A servo motor's encoder rides on the shaft, and something must keep its body from turning while the shaft moves up to 0.2 mm along its axis; the push on the encoder's bearings must stay well below their 15 N preload. Take the motor's rear face as z 0: it has M3 threads at (27.5, 0) and (-27.5, 0), inside a rim of 31.5 mm radius, and the encoder body offers two pads at z 5.2 with M2.5 threads at (0, 15) and (0, -15), a plate above them at z 6.7 with a 22.6 mm boss down to z 5.7, and a 10 mm hub through the middle. The body's angle must be adjustable by at least 5° each way before it is locked, and 60,000 are needed a year.

The part must be stiff in rotation and soft along the shaft, which a thin flat ring on two legs gives. I stamp it from 0.3 mm hard 301 strip and crank the legs in the same press work.

The ring is 36 mm outside and 24 mm inside. It is bolted to the encoder at top and bottom and to the motor at the sides, so four quarter arcs are free to bend. I estimate 10 N/mm along the shaft, or 2 N at 0.2 mm of travel; that is still to be measured. In rotation the strip is loaded in its own plane, where it is far stiffer.

The 8 mm legs drop 4.9 mm to the feet, with inner bend radii of 1.2 mm, four times the thickness, so hard strip doesn't crack. Arc slots 3.4 mm wide in the feet allow 10° each way. The feet end at 30.8 mm radius, inside the rim.

The model, in build123d:

```python
"""Encoder spring. A free ring on two cranked legs: it holds the encoder's body from turning, and follows the shaft with about 10 N/mm along it and 150 to 300 N/mm across."""

from build123d import *

HOUSING_L = 100.3
SHIELD_L = 7
SHIELD_END = HOUSING_L + SHIELD_L
M3_CLEAR = 3.4
ENCODER_Z = 114
SPRING_T, SPRING_D, SPRING_BORE, SPRING_ARM_W, SPRING_BEND_R = 0.3, 36, 24, 8, 1.2
SPRING_SCREW_R = 15
SPRING_GAP = 1.5
SPRING_LEG_X, SPRING_FOOT_X, SPRING_FOOT_R, SPRING_TIP, SPRING_FOOT_W = 22.5, 24.2, 27.5, 30.8, 16.5
PHASING = 10  # degrees each way in the feet's slots
SPRING_SCREWS = [(0, SPRING_SCREW_R), (0, -SPRING_SCREW_R)]
SPRING_TOP = ENCODER_Z - SPRING_GAP
SPRING_RISE = SPRING_TOP - SHIELD_END - SPRING_T


def spring_outline(stretch=0):
    """As seen along the shaft; in the flat, the feet lie further out by stretch."""
    with BuildSketch() as foot:
        with Locations((SPRING_FOOT_X, 0)):
            Rectangle(SPRING_TIP, SPRING_FOOT_W, align=(Align.MIN, Align.CENTER))
        Circle(SPRING_TIP, mode=Mode.INTERSECT)
        fillet(foot.vertices(), 1)
        SlotArc(Edge.make_circle(SPRING_FOOT_R, start_angle=-PHASING, end_angle=PHASING), M3_CLEAR, mode=Mode.SUBTRACT)
    with BuildSketch() as sketch:
        Circle(SPRING_D / 2)
        Rectangle(2 * (SPRING_FOOT_X + stretch), SPRING_ARM_W)
        fillet([v for v in sketch.vertices() if abs(Vector(v).length - SPRING_D / 2) < 0.01 and abs(v.Y) > 1], 2)
        Circle(SPRING_BORE / 2, mode=Mode.SUBTRACT)
        with Locations(SPRING_SCREWS):
            Circle(2.7 / 2, mode=Mode.SUBTRACT)
        with Locations(Pos(stretch, 0), Rot(Z=180) * Pos(stretch, 0)):
            add(foot.sketch)
    return sketch.sketch


top, foot = SPRING_RISE + SPRING_T / 2, SPRING_T / 2
with BuildPart() as spring:
    with BuildSketch(Plane.XZ):
        with BuildLine():
            FilletPolyline((-SPRING_TIP - 1, foot), (-SPRING_LEG_X, foot), (-SPRING_LEG_X, top), (SPRING_LEG_X, top), (SPRING_LEG_X, foot), (SPRING_TIP + 1, foot), radius=SPRING_BEND_R + SPRING_T / 2)
        trace(line_width=SPRING_T)
    extrude(amount=SPRING_D / 2 + 1, both=True)
    extrude(spring_outline(), 2 * top, both=True, mode=Mode.INTERSECT)

result = spring.part
```
